Three of these hold up a portable charcoal grill, so 60,000 are made a year. Each is fixed under the bowl on a flat face that slopes at 40° to the horizontal, rising outward, its centre 96.4 mm from the grill's axis and 170 mm above the ground. Two M4 screws come through that face from inside, one at its centre and one 9 mm further down the slope, and stand out 9.2 mm; no nut should be needed. The foot carries 25 N on level ground and up to 38 N on a 10° slope. The grill is 547 mm high and must not tip on that slope, yet has to stand within a 480 mm circle. Expect rain, wet grass and knocks.

The foot touches the ground 208 mm from the axis. With three legs that puts the tipping line 115 mm out, while weight at the very top would move only 547 × tan 10° = 96 mm.

I use 25 × 2.5 mm stainless 304 strip. As a single limb, drilled for M4, it would see 38 × 109/21.4 = about 194 MPa at the upper screw, almost its yield. So the strip runs down to the foot and back up as a closed loop, and the two limbs brace each other.

The inner limb returns through a crank, and its end lies flat between bowl and flange. This lap has 4.5 mm clearance holes; only the flange outside it is tapped. The screws therefore pull both layers tight against the bowl, without a weld or a nut. The 2.5 mm thickness gives an M4 thread about three and a half turns. All bends have an inside radius of one thickness, for the CNC bender.

The part in CadQuery (millimetres):

```python
"""Leg."""

from math import cos, radians, sin
import cadquery as cq

SHELL_R, BOWL_Z = 152, 285
LEG_SEAT_R = SHELL_R - 2
M4 = 4
M4_CLEAR = 4.5
LEG_W, LEG_T, LEG_BEND = 25, 2.5, 2.5
LEG_SEAT = 40  # degrees from the bottom of the bowl
LEG_OUT, LEG_IN, LEG_CRANK, LEG_LEDGE = 45, 22, 21, 35
FOOT_R, FOOT_L = 213.5, 14
LEG_SCREWS = (0, 9)
LEG_LAP = 18  # the inner end lies between flange and bowl
LAP_GAP = 0.05  # the screws pass freely through the lap, and draw the tapped flange shut on it


def polar(length, angle):
    return cq.Vector(length * cos(radians(angle)), length * sin(radians(angle)))


def band(line, thickness):
    """The left and right corners of a sheet that has this line as its middle."""
    normals = []
    for start, end in zip(line, line[1:]):
        along = (end - start).normalized()
        normals.append(cq.Vector(-along.y, along.x))
    mitres = [(a + b) * (thickness / 2 / (1 + a.dot(b)))
              for a, b in zip(normals[:1] + normals, normals + normals[-1:])]
    return [p + m for p, m in zip(line, mitres)], [p - m for p, m in zip(line, mitres)]


def fillet_corners(body, corners, radius):
    """Round the edges across the sheet that pass through these corners of its section."""
    edges = [body.edges(cq.selectors.NearestToPointSelector((p.x, 0, p.y))).val() for p in corners]
    return body.newObject(edges).fillet(radius)


LEG_FLANGE = cq.Location((0, 0, BOWL_Z), (0, 180 - LEG_SEAT, 0)) * cq.Location((0, 0, LEG_SEAT_R))


def leg_corners():
    """As (radius, height): along the flange, down the outer limb, up the inner one and round the crank to the lap."""
    along, down = polar(1, LEG_SEAT), polar(1, LEG_SEAT - 90)
    lap = cq.Vector(0, BOWL_Z) + down * (LEG_SEAT_R + LEG_T / 2)
    flange, crank = lap + down * (LEG_T + LAP_GAP), lap - along * LEG_IN + down * LEG_CRANK
    foot = cq.Vector(FOOT_R, LEG_T / 2)
    return [flange - along * (LEG_IN - LEG_T - LEG_BEND), flange + along * LEG_OUT, foot, foot - cq.Vector(FOOT_L, 0),
            crank + along * LEG_LEDGE, crank, lap - along * LEG_IN, lap + along * LEG_LAP]


left, right = band(leg_corners(), LEG_T)
leg = cq.Workplane("XZ").polyline(left + right[::-1]).close().extrude(LEG_W / 2, both=True)

# every bend turns right, except the one from the inner limb to the ledge
leg = fillet_corners(leg, left[1:4] + [right[4]] + left[5:7], LEG_BEND + LEG_T)
leg = fillet_corners(leg, right[1:4] + [left[4]] + right[5:7], LEG_BEND)

screws = [(x, 0) for x in LEG_SCREWS]
clearance = cq.Workplane(cq.Plane(LEG_FLANGE)).pushPoints(screws).circle(M4_CLEAR / 2).extrude(LEG_T)
tapped = cq.Workplane(cq.Plane(LEG_FLANGE)).pushPoints(screws).circle(M4 / 2).extrude(3 * LEG_T)
leg = leg.cut(clearance).cut(tapped)  # tapped in the flange only

result = leg
```
